Three nested shafts drive a robot's wrist, and this is the innermost: it turns at up to 3,470 rpm, carries 40 N m at peak, and runs inside a hollow shaft with a 22 mm bore, which widens to 26 mm for 3 mm on each side of the ball bearing between them. Measured from the rear face of its driving wheel, the wheel (17 mm bore) fills 0 to 18 mm, needle bearings for a 17 mm raceway lie at 51 to 63 and 980.5 to 992.5 mm, and a 17 × 30 × 7 ball bearing at 655 to 662 mm must fix it lengthwise. At the front a mitre gear with a 15 mm bore has its back at 993.5 mm and ends at 1,010.7 mm, with a shim of 0.1 to 1 mm behind it to set its depth; both gears have keyways for 5 × 5 × 16 keys, and the yearly need is 800.

Needles need a hard, ground raceway, and over a metre of length the shaft must be straight. Hardened and ground 17 mm shafting comes with both, so only the ends and grooves are worked: turned, key pockets milled, and the gear seat and circlip grooves ground.

The front steps down to 15.03 mm, a press fit for the mitre gear. The step is at 993 mm, which leaves room for a 0.5 mm shim.

Four circlip grooves do the locating. Two hold the wheel and two hold the ball bearing, which fixes the shaft lengthwise. That bearing also splits the span: 930 mm in one piece would whirl near 2,400 rpm, while the longer part, 600 mm, comes out near 5,700 with pinned ends. The wheel overhung at the rear lowers that, so it is to be tested.

Under the front key a core of 12 mm remains. It sees 40,000 × 16 / (π × 12³) = 118 MPa of shear at peak, with bending from the gear's teeth on top.

The model, in CadQuery:

```python
"""A6 shaft, the innermost. Z runs forward along it; the rear face of its driving wheel, from which the brief measures, is at z = -192."""

import cadquery as cq

ARM_L = 1000
PRESS = 0.03  # interference of a ground shaft
KEY_W = 5
KEY_L = 16
KEY_SUNK = 3
KEY_POCKET = KEY_W - PRESS  # P9
CLIP_ROOT, CLIP_SLOT = 16.2, 1.1  # DIN 471, for a 17 mm shaft
WRIST_FACE = 18
CROSS_X = -167.5
SHAFT_D = 17  # h6 shafting, hardened, ground and straightened as sold
HUB_BORE = 15
EDGE = 0.3

APEX = ARM_L + CROSS_X
A5_END = APEX - 32
SHIM_T = 0.5  # the shim is chosen to set the depth of the small mitre pair
X6 = -192
TAIL6 = X6 - 3
STEADY_X, SPLICE_X = 463, 470
SHOULDER = A5_END + 1 - SHIM_T
NOSE = APEX - 13

keys = [(SHAFT_D, X6 + WRIST_FACE / 2), (HUB_BORE, APEX - 22)]
clips = [X6 - CLIP_SLOT, X6 + WRIST_FACE, STEADY_X - CLIP_SLOT, SPLICE_X]  # the rear side of each groove

# The shaft and its hub seat, every outside edge broken
r, hub_r = SHAFT_D / 2, (HUB_BORE + PRESS) / 2
shaft = (
    cq.Workplane("XZ")
    .polyline([
        (0, TAIL6),
        (r - EDGE, TAIL6),
        (r, TAIL6 + EDGE),
        (r, SHOULDER - EDGE),
        (r - EDGE, SHOULDER),
        (hub_r, SHOULDER),
        (hub_r, NOSE - EDGE),
        (hub_r - EDGE, NOSE),
        (0, NOSE),
    ])
    .close()
    .revolve(360, (0, 0, 0), (0, 1, 0))
)

# Circlip grooves
for z in clips:
    groove = (
        cq.Workplane("XY", origin=(0, 0, z))
        .circle(CLIP_ROOT)
        .circle(CLIP_ROOT / 2)
        .extrude(CLIP_SLOT)
    )
    shaft = shaft.cut(groove)

# The pockets for the keys, on the +x side
for d, z in keys:
    seat = cq.Plane(origin=(d / 2 - KEY_SUNK, 0, z), xDir=(0, 0, 1), normal=(1, 0, 0))
    pocket = (
        cq.Workplane(seat)
        .slot2D(KEY_L - KEY_W + KEY_POCKET, KEY_POCKET)
        .extrude(KEY_SUNK + 1)
    )
    shaft = shaft.cut(pocket)

result = shaft
```
